- Upright member in the one-piece stand under a 210 kg floor robot. It carries the robot's foot plate above the floor plate.
- Floor plate below: 25 mm thick, with a 540 mm round opening.
- Foot plate above: 28 mm thick, 800 mm across, with a 420 mm round opening. Its underside lies 102 mm above the floor plate's top.
- All three share one vertical axis.
- Twelve radial ribs, 15 mm thick, join it from outside. They need at least 80 mm of length within a radius of 400 mm.
- Loads: 27 kNm of tipping, 52 kNm of twist once in a crash, and about 14 kN of weight.
- Indoors, with splashes and oil mist.
- 2,000 a year.

The two openings and the ribs leave room for a ring between 540 and 640 mm across. A closed round section takes tipping equally from every side, and twist too, so I use pipe.

The stock size 610 × 10 fits. Its bore clears the lower opening by 25 mm all round, and 95 mm are left for the ribs. Tipping gives 27 kNm / (π/4 × 600² × 10 mm³) = 10 MPa, and twist about 9 MPa. Strength would allow less, but 10 mm suits welding from both sides to plates of 25 and 28 mm.

The piece is S235, which welds readily, sawn square to 102 mm. It needs no machining, because the foot plate is faced after welding. Paint also waits until then.

The part in OpenSCAD (millimetres):

```openscad
// Riser drum. A plain length of pipe.

$fn = 360;

RISER_H = 155;
RISER_T = 28;
FLOOR_T = 25;
DRUM_D = 610;
DRUM_WALL = 10;
DRUM_H = RISER_H - RISER_T - FLOOR_T;

linear_extrude(DRUM_H)
    difference() {
        circle(d = DRUM_D);
        circle(d = DRUM_D - 2 * DRUM_WALL);
    }
```
